- An intermediate gear that steps speed down in four gearboxes of one toy: two feet, a shoulder and a dart launcher. One part must serve them all, 400,000 a year.
- It turns freely on a 2 mm steel pin, in 9.9 mm of room.
- Datum: the middle of the input mesh. The room reaches from -1.45 to +8.45 mm.
- Input, module 0.5: in the feet a 9-tooth pinion at 11.25 mm centres, to be stepped down 4:1; elsewhere a single-start worm of 6 mm pitch diameter at 11.825 mm centres, 36:1.
- Output, module 0.5: a 36-tooth gear at 11.25 mm centres, from 4.75 to 7.75 mm; a 50-tooth one at 14.75 mm centres, from 3.5 to 6.5 mm; a 45-tooth one at 13.5 mm centres, from 6.25 to 8.65 mm.
- Hardest duty: the foot's 36-tooth gear at 0.09 N·m.
- All the mating gears are nylon. The foot's input pinion is shifted outward by 0.35 of the module, the three output gears inward by as much.

Both kinds of input ask for 36 teeth, and the output centres for 9, so one double gear fits all four places. It is moulded in acetal, which runs well on nylon and on a bare steel pin.

The wheel is 2.5 mm wide. The pinion beside it is 7 mm long, far longer than any single mesh needs, because the three output gears stand at different distances. Together they fill 9.5 of the 9.9 mm.

The foot loads the pinion most: 0.09 N·m ÷ 9 mm = 10 N on a tooth. Over 3 mm of face, with a form factor of about 0.3, that is 10 ÷ (3 × 0.5 × 0.3) = 22 MPa, well below acetal's yield. Nine teeth would be thin at the root, so they are shifted outward by 0.35 of the module and the wheel's inward by as much.

The 2.1 mm bore has a lead-in at both ends.

The model, in build123d:

```python
"""Idler. z = 0 is the wheel's outer face; the middle of the input mesh lies at z = 1.25, and the pinion points to +z."""

import math
from build123d import *

pin_play = 0.1
FLAT = Plane.XY
SUB = Mode.SUBTRACT


def sin(degrees):
    return math.sin(math.radians(degrees))


def cos(degrees):
    return math.cos(math.radians(degrees))


def polar(centre, radius, degrees):
    return centre[0] + radius * cos(degrees), centre[1] + radius * sin(degrees)


def sheet(*points):
    return Face(Wire.make_polygon(points))


def turned(seam, at, *levels):
    """A round body about the w axis at (u, v), through levels of (w, diameter)."""
    spots = [(levels[0][0], 0), *levels, (levels[-1][0], 0)]
    spots = [p for k, p in enumerate(spots) if k == 0 or p != spots[k - 1]]
    profile = sheet(*(seam.from_local_coords((at[0] + d / 2 * cos(37), at[1] + d / 2 * sin(37), w)) for w, d in spots))
    return Solid.revolve(profile, 360, Axis(seam.from_local_coords((*at, 0)), seam.z_dir))


fine = 0.5
gear_shift = 0.35
pinion_teeth, wheel_teeth = 9, 36
pin_d = 2
running_bore = pin_d + pin_play
wheel_face, pinion_face = 2.5, 7  # of the idler that all four gearboxes share


def toothed(module, teeth, z):
    """The sketch of an involute gear, with a tooth on +x."""
    shift = gear_shift if teeth < 12 else -gear_shift
    pitch = module * teeth / 2
    base, root, tip = pitch * cos(20), pitch + module * (shift - 1.25), pitch + module * (shift + (0.8 if teeth < 12 else 1))
    involute = lambda r: math.sqrt(max((r / base) ** 2 - 1, 0)) - math.acos(min(base / r, 1))
    half = lambda r: math.degrees((math.pi / 2 + 2 * shift * sin(20) / cos(20) - 0.1) / teeth + involute(pitch) - involute(r))
    foot = max(base, root)
    edges = []
    for k in range(teeth):
        at = lambda r, way, step=0: polar((0, 0), r, (k + step) * 360 / teeth + way * half(r))
        for way in (-1, 1):
            edges.append(Edge.make_three_point_arc(*(at(r, way) for r in (foot, (foot + tip) / 2, tip))))
            if foot > root:
                edges.append(Edge.make_line(at(root, way), at(foot, way)))
        edges += [Edge.make_line(at(tip, -1), at(tip, 1)), Edge.make_line(at(root, 1), at(root, -1, 1))]
    return Pos(0, 0, z) * Face(Wire(edges))


def bore(d, start, end):
    """A straight bore along z with a lead-in at both ends."""
    return turned(FLAT, (0, 0), (start - 0.1, d + 0.6), (start + 0.2, d), (end - 0.2, d), (end + 0.1, d + 0.6))


with BuildPart() as gear:
    extrude(toothed(fine, wheel_teeth, 0), wheel_face, dir=(0, 0, 1))
    extrude(toothed(fine, pinion_teeth, wheel_face), pinion_face, dir=(0, 0, 1))
    add(bore(running_bore, 0, wheel_face + pinion_face), mode=SUB)

result = gear.part
```
